The left side of a bench-top chiller's cabinet, 400 long and 235 wide, which also joins its floor, shelf and top rails. Datum: bench level below the middle of the side; x forward, z up, mm.

- M4 fixings, with no heads showing outside: floor (−168,36.5), (100,36.5); shelf (±168,346); rails (±168,499.5).
- The floor's underside is at z 25, the cover's at 516. Two M4 cover screws pass at (±124.5,499.5).
- Front and rear panels are 159.2 wide, centred and flush with the cabinet's ends. This part closes the corners up to them.
- A door, 233.2 wide, centred on x −30, top at 326.6, drops 9 to come off.
- Mains switch: snap-in cut-out 22 × 30 at (150.5,376). M4 earth stud at (122,405).
- A caught hose pulls the rear rail with 100 N, 603 above the bench.
- Visible; wiped clean. 2,000 a year, no dedicated tool.

Besides closing the side, this panel has to hold floor, shelf and rails in line round a large doorway. I use 1 mm DC01 steel, thin enough for the snap-in switch. It is laser-cut, its two corners are formed, and it is powder coated.

The corners are 22 mm in outside radius. Beyond them the sheet wraps round to within 0.8 mm of the front and rear panels. These wraps stiffen the upright strips on both sides of the doorway, the narrower of which is 53 mm wide. They brace the rear rail when a hose is caught.

The doorway is 234.8 mm wide, which leaves 0.8 mm on each side of the door. It is open at the bottom, so the door can drop 9 mm and unhook.

Six 4 mm holes take flush studs, pressed in before painting, so no heads show. A seventh takes the earth stud. The outermost studs stand 10 mm from the start of the corners, on flat sheet. The cover's screws pass through 5 mm holes.

The part in FreeCAD (millimetres):

```python
"""Left panel. Here x runs forward, y up from the bench and z outward, with z 0 on the outer face."""

import FreeCAD as App
import Part
from FreeCAD import Vector

LENGTH, WIDTH, CORNER, BOTTOM, TOP = 400, 235, 22, 24, 516
SKIN, SEAM = 1, 0.4  # panels; half the gap between two panels
HALF_L, HALF_W = LENGTH / 2, WIDTH / 2
END_W, DOOR_W, DOOR_X, DOOR_TOP = 160, 234, -30, 327
LOW_SCREW_Z = 36.5
STUD_X, BASE_STUD_X, SHELF_STUD_Z = 168, 100, 346
SWITCH_AT = (150.5, 376)
SWITCH_CUT = (22, 30)
LOBE_X = 124.5
LOBE_SCREW_Z = 499.5
PANEL_EARTH = (122, 405)
STUDS = [(-STUD_X, LOW_SCREW_Z), (BASE_STUD_X, LOW_SCREW_Z),
         (-STUD_X, SHELF_STUD_Z), (STUD_X, SHELF_STUD_Z),
         (-STUD_X, LOBE_SCREW_Z), (STUD_X, LOBE_SCREW_Z)]


def rounded_block(inset):
    """A block with its two upright outer edges rounded, set in from the panel's outer faces."""
    x, wrap = HALF_L - inset, HALF_W - END_W / 2 - SEAM
    block = Part.makeBox(2 * x, TOP - BOTTOM, wrap - inset, Vector(-x, BOTTOM, -wrap))
    corners = [e for e in block.Edges
               if abs(e.CenterOfMass.z + inset) < 1e-6 and abs(abs(e.CenterOfMass.x) - x) < 1e-6]
    return block.makeFillet(CORNER - inset, corners)


def holes(d, *places):
    return [Part.makeCylinder(d / 2, 12, Vector(x, y, -6)) for x, y in places]


def window(size, place):
    (w, h), (x, y) = size, place
    return Part.makeBox(w, h, 6, Vector(x - w / 2, y - h / 2, -3))


panel = rounded_block(0).cut(rounded_block(SKIN))
cuts = [
    window((DOOR_W + 2 * SEAM, 2 * DOOR_TOP), (DOOR_X, 0)),
    *holes(5, (-LOBE_X, LOBE_SCREW_Z), (LOBE_X, LOBE_SCREW_Z)),
    *holes(4, *STUDS, PANEL_EARTH),
    window(SWITCH_CUT, SWITCH_AT),
]
for tool in cuts:
    panel = panel.cut(tool)

result = panel
Part.show(result)
```
